The operator locks the table of our jig borer by pulling a lever that turns a steel cam. We need that lever, 40 a year.

Take the cam's pivot as datum. A radial hole of 13 mm receives the lever; its floor is 6 mm from the pivot and its mouth 20 mm. When the clamp is open, the lever rests on a fixed 8 mm pin, whose axis is 28 mm out and 10.5 mm to the side of the lever's centreline. A 32 mm ball knob with an M8 thread goes on the free end; its centre lies 14 mm beyond its flat.

The clamp pinches with 10 kN. With 2 mm of cam throw and a friction of 0.1 at radii of 18 and 5 mm, the cam resists with 10 kN × 4.3 mm = 43 N m. The full swing is 18°. Hands are often oily.

The lever has to turn a hand's pull into 43 N m. With the ball's centre 230 mm from the pivot, that takes 187 N, a firm pull with one hand.

Bending is greatest where the lever leaves the cam, 210 mm from the ball: 187 N × 210 mm = 39 N m. On a 13 mm section that makes 182 N/mm², which C45 bears. A root turned down to 10 mm would see 400 N/mm² and could bend. So the rod enters the cam at its full size, with no shoulder.

It is turned from bar and ground to 13.03 mm. The 0.03 mm of interference holds it in the 13 mm hole without a pin or thread. The same diameter meets the rest pin, which leaves 6.5 mm to the lever's axis.

The outer end has an M8 thread behind a 6.2 mm relief, so that the knob screws down to the shoulder.

The model, in FreeCAD:

```python
"""Table clamp lever. The origin is on its axis, 18 mm out from the cam's pivot; z points to the knob."""

import FreeCAD as App
import Part
from FreeCAD import Vector

DRIVEN = 0.03
CAM_LEVER_D, CAM_LEVER_DEPTH = 13, 12  # the lever is driven into the cam at its full size


def turned(points):
    """A half section (r, z) revolved about z."""
    corners = [Vector(r, 0, z) for r, z in points]
    face = Part.Face(Part.makePolygon(corners + corners[:1]))
    return face.revolve(Vector(0, 0, 0), Vector(0, 0, 1), 360)


def stepped(start, steps, lead=0.8):
    """A shaft along z through steps (diameter, end), chamfered at both ends."""
    points, z = [], start
    for diameter, end in steps:
        points += [(diameter / 2, z), (diameter / 2, end)]
        z = end
    r0, r1 = points[0][0], points[-1][0]
    first = [(r0 - lead, start), (r0, start + lead)]
    last = [(r1, z - lead), (r1 - lead, z)]
    return turned([(0, start), *first, *points[1:-1], *last, (0, z)])


def knob_end(z):
    """The last steps of a lever whose ball knob seats at z."""
    return [(6.2, z + 2.5), (8, z + 12)]


TABLE_CLAMP_L = 198

lever = stepped(-CAM_LEVER_DEPTH, [(CAM_LEVER_D + DRIVEN, TABLE_CLAMP_L), *knob_end(TABLE_CLAMP_L)], lead=0.5)

result = lever
Part.show(result)
```
